A moulded phenolic hand knob needs a core to fix it to a valve stem. Heights run up from the core's lower end, which is level with the foot of the knob's hub.

- Stem end: 6.95 mm across, 15 mm long, with a flat 2.7 mm from the axis between 4.5 and 11.5 mm up.
- An M5 x 10 set screw bears on the flat at 8 mm and must be removable for service.
- The knob is moulded round the core. Its hub is 31 mm across and 19 mm high, and there is a further 16.5 mm of plastic above that on the axis.
- 1.5 N·m either way, plus the pull of a hand.
- No plastic may get into the stem's bore during moulding.
- Room air, 3,000 a year.

Thread and knurl decide the material: free-cutting brass C360 turns, knurls and taps quickly, and holds a steel screw better than phenolic would.

The core is 17 mm across, which leaves a 5 mm wall for the M5 thread, about six turns. The screw's flat point is about 3.5 mm across, so 1.5 N·m working on its edge makes 1.5 / 0.00175 = 860 N. The thread has to take that.

Torque passes to the plastic through the knurl, at 1.5 / 0.0085 = 180 N round the rim. A groove 3 mm wide and 1 mm deep, from 13 to 16 mm up, fills with plastic and keeps the core from pulling out.

The bore is 7 mm and stops at 16 mm, 1 mm beyond the stem. The core is 24 mm long, so its top is closed and plastic cannot enter there. The side hole is tapped after moulding for the same reason.

The model, in CadQuery:

```python
"""Knob insert."""

import cadquery as cq

INSERT_D = 17
INSERT_L = 24
END_D = 7
END_L = 15
SET_D = 5
SET_Z = 8
KEY_Z, KEY_W, KEY_D = 13, 3, 15  # groove that locks the insert in


def barrel(d, z0, z1):
    """A cylinder on the z axis from z0 to z1."""
    return cq.Workplane("XY", origin=(0, 0, z0)).circle(d / 2).extrude(z1 - z0)


bored = True
tapped = True

body = (
    barrel(INSERT_D, 0, KEY_Z)  # knurled, drawn smooth
    .union(barrel(KEY_D, KEY_Z, KEY_Z + KEY_W))
    .union(barrel(INSERT_D, KEY_Z + KEY_W, INSERT_L))
)
if bored:
    body = body.cut(barrel(END_D, 0, END_L + 1))
if tapped:
    body = body.cut(
        cq.Workplane("XZ").center(0, SET_Z).circle(SET_D / 2).extrude(-INSERT_D)
    )

result = body
```
